The foot of a six-axis robot arm of 570 kg. Datum: floor plate's top and the first axis; x forward.

- Floor plate: four M20 threads on a 450 square; two 12 mm dowels, 20 proud, at (-197, -225) and (197, 225), their spacing true to ±0.3.
- The reducer's output faces down at 165: 260 across, nine M16 threads on a 204 circle, the first at -15° from x, and on the same circle at -35° a 10 mm dowel, 10 proud. The turret's skirt turns above, radius 196, from 185 up.
- A cable tube with an 86 foot stands in the middle; its cables leave rearward through a 346 × 136 connector plate at x = -315, centred 72 up, with four M6 screws on 326 × 116.
- A stop block, 55 wide and 44.5 high, slides crosswise at x = -257 in a run of 300, open at 174. It ends with 58 kN. A cover, 108 × 348 and 12 thick, holds the block down with fourteen M10 screws, at x = -298 and -216 and y = 0, ±45, ±90 and ±150; the turret's lug passes 4 above it.

Loads: 8.4 kN m tilting; 17 kN m twist at the stop, with the block's friction. It must offer lifting points for the arm. Wet floor. 20 a year.

A hollow drum with a thick deck, a rear box and a square foot is a natural casting, and 20 a year suits sand moulds. Cast iron gives stiffness and damping; stress is low. The drum's wall is 31 to 35 mm, and tilting puts only a few MPa on it. The deck is 35 mm thick under the nine M16 screws, which go in from below.

Only four pads, 76 mm across, touch the floor plate; the rest is 3 mm clear, so the foot can't rock on its middle. One dowel fits a reamed hole, the other a slot 13 long that points at the first. That allows ±0.5 mm of spacing error without letting the base turn.

The stop's trough, 56 × 300 and 45 deep, is cast into a rib over the rear box and milled; two 6 mm holes drain it. M16 threads for four lifting eyes lie in the foot, on 340 × 480. It is milled where pieces seat, then painted.

The model, in FreeCAD:

```python
"""Base."""

import math

import FreeCAD as App
import Part
from FreeCAD import Vector

PITCH = {3: 0.5, 4: 0.7, 5: 0.8, 6: 1, 8: 1.25, 10: 1.5, 12: 1.75, 16: 2, 20: 2.5}
CLEAR = {3: 3.4, 4: 4.5, 5: 5.5, 6: 6.6, 8: 9, 10: 11, 12: 13.5, 16: 17.5, 20: 22}
LEAD_IN, DRILL_POINT, PAD_CORNER = 0.5, 140, 10
STOCK = 3
DOWEL_IN = 10  # how deep a clocking dowel sits in each of two pieces


class J1_RED:
    out = 260
    link = (204, 9)
    dowel = 10


LINK_FIRST, PILOT = 15, 5  # angle of the first output screw; how deep a carrier sits in its link


class BASE:
    x = 535
    y = 550
    foot = 32
    corner = 45
    bolts = 450
    bolt = 20
    spot = 40
    pad = 76
    clear = 3
    drum = (232, 196)
    deck = 170
    under = 130
    room = (205, 172)
    hole = 74
    boss = 290
    dowel = 12
    dowel_at = (197, 225)
    dowel_slot = 13


class BASE_BOX:
    back = -315
    w = 356
    h = 150
    window = (296, 90)
    mid = 72
    screws = (326, 116)


class J1_STOP:
    at = -257
    top = 174
    rib = (108, 348)
    trough = (56, 300)
    deep = 45
    drain = 6
    cover = 12
    screw = (10, 30)
    rows = 82
    screws = (-150, -90, -45, 0, 45, 90, 150)


class ARM_EYE:
    d = 16  # DIN 580 M16


class LIFT:
    base = (340, 480)
    spot = 40


class CABLE_TUBE:
    foot = 86
    sunk = 20


WAYS = {"+X": Vector(1, 0, 0), "-X": Vector(-1, 0, 0), "+Y": Vector(0, 1, 0), "-Y": Vector(0, -1, 0), "+Z": Vector(0, 0, 1), "-Z": Vector(0, 0, -1)}
CENTRE = [(0, 0)]


def side(way, x=0, y=0, z=0):
    """A work plane through a point, looking the given way."""
    across, normal = WAYS["+Y" if "X" in way else "+X"], WAYS[way]
    return App.Placement(Vector(x, y, z), App.Rotation(across, normal.cross(across), normal, "ZXY"))


def ring(circle, count, first=0):
    """Points on a pitch circle."""
    turns = [math.radians(first + 360 * k / count) for k in range(count)]
    return [(circle / 2 * math.cos(a), circle / 2 * math.sin(a)) for a in turns]


def corners(w, h, x=0, y=0):
    return [(x + i * w / 2, y + j * h / 2) for i in (-1, 1) for j in (-1, 1)]


def turn(profile, rounds={}):
    """Revolves (radius, height) corners about Z; rounds: {corner's number: radius}, never the last corner."""
    points = [Vector(r, 0, z) for r, z in profile]
    edges, last = [], points[-1]
    for k, p in enumerate(points):
        if k in rounds:
            radius = rounds[k]
            a = (points[k - 1] - p).normalize()
            b = (points[k + 1] - p).normalize()
            half = a.getAngle(b) / 2
            start = p + a * (radius / math.tan(half))
            end = p + b * (radius / math.tan(half))
            middle = p + (a + b).normalize() * (radius / math.sin(half) - radius)
            edges.append(Part.makeLine(last, start))
            edges.append(Part.Arc(start, middle, end).toShape())
            last = end
        else:
            edges.append(Part.makeLine(last, p))
            last = p
    return Part.Face(Part.Wire(edges)).revolve(Vector(0, 0, 0), Vector(0, 0, 1), 360)


def rounded(w, h, r, z, x=0):
    """A rectangle with round corners, as a wire."""
    a, b = w / 2 - r, h / 2 - r
    arcs = [Part.makeCircle(r, Vector(x + i, j, z), Vector(0, 0, 1), 90 * k, 90 * k + 90)
            for k, (i, j) in enumerate([(a, b), (-a, b), (-a, -b), (a, -b)])]
    edges = []
    for k, arc in enumerate(arcs):
        edges += [arc, Part.makeLine(arc.Vertexes[-1].Point, arcs[(k + 1) % 4].Vertexes[0].Point)]
    return Part.Wire(edges)


def drafted(w, h, r, z, height, taper, x=0):
    """A block with round corners that narrows upwards."""
    inset = height * math.tan(math.radians(taper))
    return Part.makeLoft([rounded(w, h, r, z, x), rounded(w - 2 * inset, h - 2 * inset, r - inset, z + height, x)], True, True)


def round_top(shape, z, radius):
    return shape.makeFillet(radius, [e for e in shape.Edges if e.CenterOfMass.z > z - 0.1])


def block(w, h, z0, z1, r=0):
    if r:
        return Part.Face(rounded(w, h, r, z0)).extrude(Vector(0, 0, z1 - z0))
    return Part.makeBox(w, h, z1 - z0, Vector(-w / 2, -h / 2, z0))


def oblong(length, width, z0, z1, angle):
    r, s = width / 2, (length - width) / 2
    outline = Part.Wire([
        Part.makeCircle(r, Vector(s, 0, z0), Vector(0, 0, 1), -90, 90),
        Part.makeLine(Vector(s, r, z0), Vector(-s, r, z0)),
        Part.makeCircle(r, Vector(-s, 0, z0), Vector(0, 0, 1), 90, 270),
        Part.makeLine(Vector(-s, -r, z0), Vector(s, -r, z0)),
    ])
    slot = Part.Face(outline).extrude(Vector(0, 0, z1 - z0))
    slot.rotate(Vector(0, 0, 0), Vector(0, 0, 1), angle)
    return slot


def cut(kind, d, depth, at=CENTRE, top=0):
    """One machined feature under a work plane. face: the stock above "top", to "depth" high; pad: the same, d = (w, h); edge: a side face, d = (cutter, length); bore (a fit);
    hole, tap, ream; trough: a cast pocket, d = (w, h);
    slot: a drilled hole milled out for a dowel, d = (length, width), pointing at the plane's origin."""
    return kind, d, depth, at, top


def machine(blank, work):
    """Takes the machined features off the piece; work: (plane, features) for each side."""
    holes, point = [], math.tan(math.radians(90 - DRILL_POINT / 2))
    for plane, features in work:
        for kind, d, depth, at, top in features:
            r = 0 if kind in ("pad", "edge", "trough", "slot") else d / 2
            if kind == "pad":
                tool = block(*d, 0, depth, r=PAD_CORNER)
            elif kind == "edge":
                tool = block(*d, -depth, 0)
            elif kind == "face":
                tool = Part.makeCylinder(r, depth)
            elif kind == "trough":
                tool = block(*d, -depth, LEAD_IN, r=PAD_CORNER)
            elif kind == "slot":
                x, y = at[0]
                tool = oblong(*d, -depth, LEAD_IN, math.degrees(math.atan2(y, x)))
            elif kind == "bore":
                tool = turn([(0, -depth), (r, -depth), (r, -LEAD_IN), (r + 2 * LEAD_IN, LEAD_IN), (0, LEAD_IN)])
            elif kind == "hole":
                tool = turn([(0, -depth - r * point), (r, -depth), (r, LEAD_IN), (0, LEAD_IN)])
            else:
                core, deep = pilot_hole(kind, d, depth)
                tool = turn([(0, -deep - core / 2 * point), (core / 2, -deep), (core / 2, -depth), (r, -depth), (r, LEAD_IN), (0, LEAD_IN)])
            placed = [tool.transformed((plane * App.Placement(Vector(x, y, top), App.Rotation())).toMatrix()) for x, y in at]
            if kind in ("tap", "ream"):
                holes += placed
            else:
                blank = blank.cut(placed)
    return blank.cut(holes) if holes else blank


def pilot_hole(kind, d, depth):
    """Diameter and depth of the hole that a tap or reamer follows."""
    return (round(d - PITCH[d] + 0.001, 1), depth + 2 * PITCH[d]) if kind == "tap" else (d - 0.2, depth + 1)


def link_dowel(u, seen_from=1):
    """Between two of the output screws; -1 mirrors it for the link's face."""
    return ring(u.link[0], 1, seen_from * (LINK_FIRST + 180 / u.link[1]))


def link_dowel_hole(u, pilot):
    return cut("ream", u.dowel, DOWEL_IN + 1, link_dowel(u, -1), -pilot)


def link_holes(u):
    """The output screws, seen from the carrier."""
    return [(x, -y) for x, y in ring(*u.link, LINK_FIRST)]


BASE_DOWELS = [(i * BASE.dowel_at[0], i * BASE.dowel_at[1]) for i in (-1, 1)]
BASE_HOLE, BASE_SLOT = ([(x, -y)] for x, y in BASE_DOWELS)  # seen from below: one dowel places the base, the other only keeps it from turning
STOP_SCREWS = [(i * J1_STOP.rows / 2, y) for i in (-1, 1) for y in J1_STOP.screws]
REAR_FACE = ((18, BASE_BOX.w + 50), BASE_BOX.mid + 8, [(BASE_BOX.back - 9, 0)])  # cut half from above and half from below
BASE_WORK = [
    (side("-Z"), [cut("face", BASE.pad + 6, 2 * STOCK, corners(BASE.bolts, BASE.bolts)), cut("face", 28, 2 * STOCK, ring(*J1_RED.link, LINK_FIRST), -BASE.under),
                  cut("hole", CLEAR[BASE.bolt], BASE.foot + 2, corners(BASE.bolts, BASE.bolts)), cut("edge", *REAR_FACE),
                  cut("ream", BASE.dowel, 2 * DOWEL_IN + 1, BASE_HOLE), cut("tap", ARM_EYE.d, BASE.foot + 2, corners(*LIFT.base), -BASE.clear),
                  cut("hole", BASE.dowel - 0.2, 2 * DOWEL_IN + 2, BASE_SLOT), cut("slot", (BASE.dowel_slot, BASE.dowel), 2 * DOWEL_IN + 1, BASE_SLOT)]),
    (side("+Z", z=BASE.deck), [cut("face", BASE.boss + 10, 2 * STOCK), cut("bore", J1_RED.out, PILOT),
                               cut("bore", CABLE_TUBE.foot, CABLE_TUBE.sunk, top=-PILOT), cut("hole", CLEAR[16], BASE.deck - BASE.under, link_holes(J1_RED), -PILOT),
                               cut("face", BASE.spot, 2 * STOCK, corners(BASE.bolts, BASE.bolts), BASE.foot - 2 - BASE.deck), cut("edge", *REAR_FACE, BASE_BOX.h + 2 - BASE.deck),
                               link_dowel_hole(J1_RED, PILOT), cut("face", LIFT.spot, 2 * STOCK, corners(*LIFT.base), BASE.foot - 2 - BASE.deck)]),
    (side("+Z", J1_STOP.at, z=J1_STOP.top), [cut("pad", [v + 12 for v in J1_STOP.rib], 2 * STOCK), cut("trough", J1_STOP.trough, J1_STOP.deep),
                                             cut("tap", J1_STOP.screw[0], J1_STOP.screw[1] - J1_STOP.cover + 3, STOP_SCREWS)]),
    (side("-X", BASE_BOX.back, z=BASE_BOX.mid), [cut("tap", 6, 12, corners(*BASE_BOX.screws))]),
    *((side(out, J1_STOP.at, j * (BASE_BOX.w / 2 + STOCK), J1_STOP.top - J1_STOP.deep + 2), [cut("hole", J1_STOP.drain, (BASE_BOX.w - J1_STOP.trough[1]) / 2 + 2 * STOCK)]) for out, j in (("+Y", 1), ("-Y", -1))),
]


def base_skin():
    b, box = BASE, BASE_BOX
    foot = round_top(drafted(b.x, b.y, b.corner, b.clear, b.foot - b.clear, 4), b.foot, 6)
    pad_height = b.clear + STOCK
    pad_end = b.pad / 2 - pad_height * math.tan(math.radians(10))
    pads = [Part.makeCone(pad_end, b.pad / 2, pad_height, Vector(x, y, -STOCK)) for x, y in corners(b.bolts, b.bolts)]
    flare = [(0, b.clear), (b.drum[0] + 22, b.clear), (b.drum[0] + 20, b.foot - 2), (b.drum[0], b.foot + 8), (b.drum[1], b.deck - 6), (b.boss / 2, b.deck - 4), (b.boss / 2 - 1, b.deck + STOCK), (0, b.deck + STOCK)]
    drum = turn(flare, rounds={3: 20, 4: 20})
    outlet = drafted(-box.back + 5.5, box.w + 10, 12, b.clear, box.h - b.clear, 1.2, x=box.back / 2 - 2.75)
    outlet = round_top(outlet, box.h, 8)
    rib = drafted(*(v + 2 for v in J1_STOP.rib), 12, box.h - 5, J1_STOP.top + STOCK - box.h + 5, 2, x=J1_STOP.at)
    skin = foot.multiFuse(pads).removeSplitter()
    for body in (drum, outlet, rib):
        skin = skin.fuse(body).removeSplitter()
    return skin


def base_room():
    b, box = BASE, BASE_BOX
    room = turn([(0, -40), (b.room[0] - 3, -40), (b.room[0], b.clear), (b.room[1], b.under + 4), (J1_RED.link[0] / 2 + 22, b.under + 4), (J1_RED.link[0] / 2 + 14, b.under - STOCK),
                 (b.hole / 2, b.under - STOCK), (b.hole / 2 - 2, b.deck + 30), (0, b.deck + 30)], rounds={3: 15})
    window = block(*box.window, 0, 12 - box.back, r=15).transformed(side("-X", z=box.mid).toMatrix())
    return room.fuse(window).removeSplitter()


skin = base_skin()
room = base_room()
piece = skin.cut(room).removeSplitter()

result = machine(piece, BASE_WORK)
Part.show(result)
```
